- A sleeve round an M3 screw, holding one corner of a stack of spring leaves in a shaft coupling. It must also keep the stack together as a unit before any screw is fitted.
- Heights are from the underside of the screw's head. Leaves: 0.95 to 1.55 mm, with 4.1 mm holes. Steel ring: 1.55 to 2.5 mm, with a 4 mm bore opening at 45° to 4.6 mm at its far face. Hub face: 2.5 mm.
- The screw pulls 2,500 N, and all of it must squeeze the leaves.
- The radius under the screw's head reaches 3.6 mm diameter. The screw may stand 0.07 mm off centre and must not touch the sleeve.
- The end under the screw's head dips up to 0.4 mm into a 6.5 mm hole as the coupling flexes.
- 40,000 a year, in oil mist.

A head 5.7 mm across and 0.95 mm thick fills the space between screw head and leaves, and clears the 6.5 mm hole by 0.4 mm. Its flat on the leaves is 10.6 mm², so it sees about 237 MPa. Cold-drawn 304, with 400 MPa yield, stands that and can still be flared.

The 3.95 mm shank slips through leaves and ring. It ends at 2.4 mm, 0.1 mm short of the hub, so the screw can't clamp the sleeve instead of the leaves. A cone punch flares the end to 4.4 mm against the ring's countersink, which locks the stack together.

The 3.2 mm bore gives the screw 0.1 mm of play all round, more than its 0.07 mm error. A 3.8 mm mouth clears the radius under the screw's head. The head's edge is broken by 0.1 mm where the leaves bend over it.

It is turned from bar head outward, so both faces of the head are cut in one chucking.

CAD program (OpenSCAD, mm):

```openscad
// Bush.

$fn = 96;

GAP = 2.5;
LEAVES = 3;  // about 60 N/mm along the axis
LEAF_T = 0.2;
BUSH_D = 5.7;
BUSH_BORE = 3.2;  // ISO 273 fine for M3: its play lets the screw stand off centre
BUSH_MOUTH = 0.3;  // clears the radius under the bolt's head (ISO 4762, da 3.6)
COLLAR_BORE = 4;
COLLAR_SINK = 0.3;  // takes the bush's lip
SHANK_D = COLLAR_BORE - 0.05;  // slip fit
LIP = 0.2;  // the bush's end is flared so far over the collar's bore
PACK_EDGE = 0.1;
PACK_T = LEAVES * LEAF_T;
BUSH_HEAD_T = (GAP - PACK_T) / 2;
BUSH_L = GAP - COLLAR_SINK + LIP;  // short of the hub, so that the bolt squeezes the leaves

module bush() {
    lip_r = COLLAR_BORE / 2 + LIP;
    rotate_extrude()
        polygon([
            [BUSH_BORE / 2 + BUSH_MOUTH, 0],
            [BUSH_D / 2, 0],
            // A broken edge where the leaves bend
            [BUSH_D / 2, BUSH_HEAD_T - PACK_EDGE],
            [BUSH_D / 2 - PACK_EDGE, BUSH_HEAD_T],
            [SHANK_D / 2, BUSH_HEAD_T],
            // The end as a cone punch flares it into the collar's countersink
            [SHANK_D / 2, BUSH_L - (lip_r - SHANK_D / 2)],
            [lip_r, BUSH_L],
            [BUSH_BORE / 2 + LIP, BUSH_L],
            [BUSH_BORE / 2, BUSH_L - LIP],
            [BUSH_BORE / 2, BUSH_MOUTH]
        ]);
}

bush();
```
